- Carries a track sprocket on a gearmotor's shaft and turns it.
- Distances run outward from the gearbox face, in mm.
- Shaft: 4 across, 3.5 over its flat, ending at 12; the flat covers the last 8. A 7 mm boss ends at 2.5.
- Two motor screw heads, 5.5 across and 8.5 either side of the axis, reach out to 5.
- Inner sprocket disc: 2 thick, inner face at 19.5, bore 9.16 with a flat 3.78 from the axis.
- Outer sprocket disc: 2 thick, inner face at 39.5, with a 4.3 hole for an M4 x 8 screw. Spacers tie the discs together.
- Torque up to 0.154 N m either way; track pull 7.8 N at 30.5.
- Must come off the shaft with a hex key.
- 4,000 a year.

Everything here lies on one axis, so the part is turned from 6061-T6 bar; only the flat is milled, and the cross holes are drilled and tapped.

The hub is 11 mm across. The motor's screw heads leave 5.75 mm of radius, so it clears them by 0.25 mm. It starts 3 mm from the gearbox face, just off the boss, and grips 9 mm of shaft in a 4.02 mm bore. Two M3 grub screws hold it, one on the shaft's flat and one opposite. They sit 8 mm from the gearbox face, beyond the screw heads.

Past the hub the diameter drops to 9 mm, with a flat 3.7 mm from the axis. The inner disc slides over this and is driven by the flat. The hub stops 0.3 mm short of that disc, so the end face alone sets the sprocket's place: the M4 screw clamps the outer disc there. The thread is 8.5 mm deep for 6 mm of screw.

CAD program (FreeCAD, mm):

```python
"""Coupling. Its motor end lies on z = 0; the flat and one grub screw face +x."""

import FreeCAD as App
import Part
from FreeCAD import Vector

T = 2  # each sprocket disc
EDGE = 0.3  # chamfer of turned ends and shoulders
TRACK_Y = 107.5  # like COUPLING_IN, from the robot's middle; the gearbox face is at 77
SPROCKET_GAP = 18
SPROCKET_IN, SPROCKET_OUT = TRACK_Y - SPROCKET_GAP / 2 - T, TRACK_Y + SPROCKET_GAP / 2 + T
COUPLING_IN, COUPLING_HUB_D, COUPLING_D, COUPLING_FLAT = 80, 11, 9, 3.7
COUPLING_HUB, COUPLING_L = SPROCKET_IN - 0.3 - COUPLING_IN, SPROCKET_OUT - T - COUPLING_IN
COUPLING_BORE_D, COUPLING_BORE, COUPLING_PILOT = 4.02, 11, (3.8, 11.6)
COUPLING_GRUB_AT = 5
GRUB_D = 3
COUPLING_TAP = (4, 0.7, 8.5, 11)

d, pitch, tapped, drilled = COUPLING_TAP
hub = Part.makeCylinder(COUPLING_HUB_D / 2, COUPLING_HUB)
hub = hub.makeChamfer(EDGE, [e for e in hub.Edges if isinstance(e.Curve, Part.Circle)])
shaft = Part.makeCylinder(COUPLING_D / 2, COUPLING_L)
shaft = shaft.makeChamfer(EDGE, [e for e in shaft.Edges if e.CenterOfMass.z > COUPLING_L - 0.01])
coupling = hub.fuse(shaft).removeSplitter()

flat = Part.makeBox(COUPLING_D, COUPLING_D, COUPLING_L, Vector(COUPLING_FLAT, -COUPLING_D / 2, COUPLING_HUB))
coupling = coupling.cut(flat)

# for the gearmotor's 4 mm D shaft
bore = Part.makeCylinder(COUPLING_BORE_D / 2, COUPLING_BORE)
countersink = Part.makeCone(COUPLING_BORE_D / 2 + EDGE, COUPLING_BORE_D / 2, EDGE)
pilot = Part.makeCylinder(COUPLING_PILOT[0] / 2, COUPLING_PILOT[1])

tap = Part.makeCylinder(d / 2, tapped, Vector(0, 0, COUPLING_L - tapped))
drill = Part.makeCylinder((d - pitch) / 2, drilled, Vector(0, 0, COUPLING_L - drilled))

grub_l = COUPLING_HUB_D + 1
grub = Part.makeCylinder(GRUB_D / 2, grub_l, Vector(-grub_l / 2, 0, COUPLING_GRUB_AT), Vector(1, 0, 0))

for hole in (bore, countersink, pilot, tap, drill, grub):
    coupling = coupling.cut(hole)

result = coupling.removeSplitter()
Part.show(result)
```
